- Corner support of a 4.1 m long machine bed; four per machine, 800 a year.
- Heights are from the floor. Its top meets the underside of a 200 mm wide bed tube at 470, with its outer face flush with the tube's outer side. The tube's long edges are rounded to a radius of 16 mm. Its foot stands on a 150 x 150 mm pad whose top is at 70.
- Two horizontal tubes end against two adjoining faces. Each is 150 mm wide and 100 high, from 95 to 195, and centred on the leg.
- Worst upright load: 13 kN, when the loaded machine rocks on two feet.
- Emergency braking pushes the bed along with 6.3 kN in all. Assume that the four legs share it.
- The M24 stud of a levelling foot rises through the pad's centre, to 125.
- Indoors, with dust and slag about.

The distance from pad to bed tube fixes the length at 400 mm. A square box tube, 150 x 150 x 6, matches the 150 mm width of both horizontal tubes, so their side walls line up with the leg's own walls. Its hollow also takes the foot's stud.

Strength doesn't set the size. The section is about 3360 mm², so 13 kN gives 4 MPa. Braking puts 1.6 kN on each leg; over the 275 mm free height, held at both ends, that bends it to about 1.4 MPa.

S235 welds readily. The piece needs only two square saw cuts, with no holes, and is painted with the finished bed.

The rounded edges leave wedges for the welder to fill. At the top, the leg's outer wall stands under the bed tube's rounded edge, 3.5 mm clear of it at the wall's inner face and 16 mm at its outer one. The 6 mm side walls of the horizontal tubes end at the leg's own 12 mm corners, with gaps of 1.6 to 12 mm. These seams must be groove welds, built up in several passes until flush; a single fillet won't close them.

The model, in FreeCAD:

```python
"""Leg. It lies along x, top end toward +x; the origin is at its middle, which stands 270 above the floor."""

import FreeCAD as App
import Part
from FreeCAD import Vector

FRAME_TOP = 670
SIDE_TUBE = (200, 200, 8)
LEG_TUBE = (150, 150, 6)
LEG_Z = 70


def rounded_bar(length, w, h, r):
    bar = Part.makeBox(length, w, h, Vector(-length / 2, -w / 2, -h / 2))
    long_edges = [e for e in bar.Edges if e.BoundBox.XLength > length / 2]
    return bar.makeFillet(r, long_edges)


section = LEG_TUBE
length = FRAME_TOP - SIDE_TUBE[1] - LEG_Z

w, h, wall = section
outer = rounded_bar(length, w, h, 2 * wall)
inner = rounded_bar(length, w - 2 * wall, h - 2 * wall, wall)

result = outer.cut(inner)
Part.show(result)
```
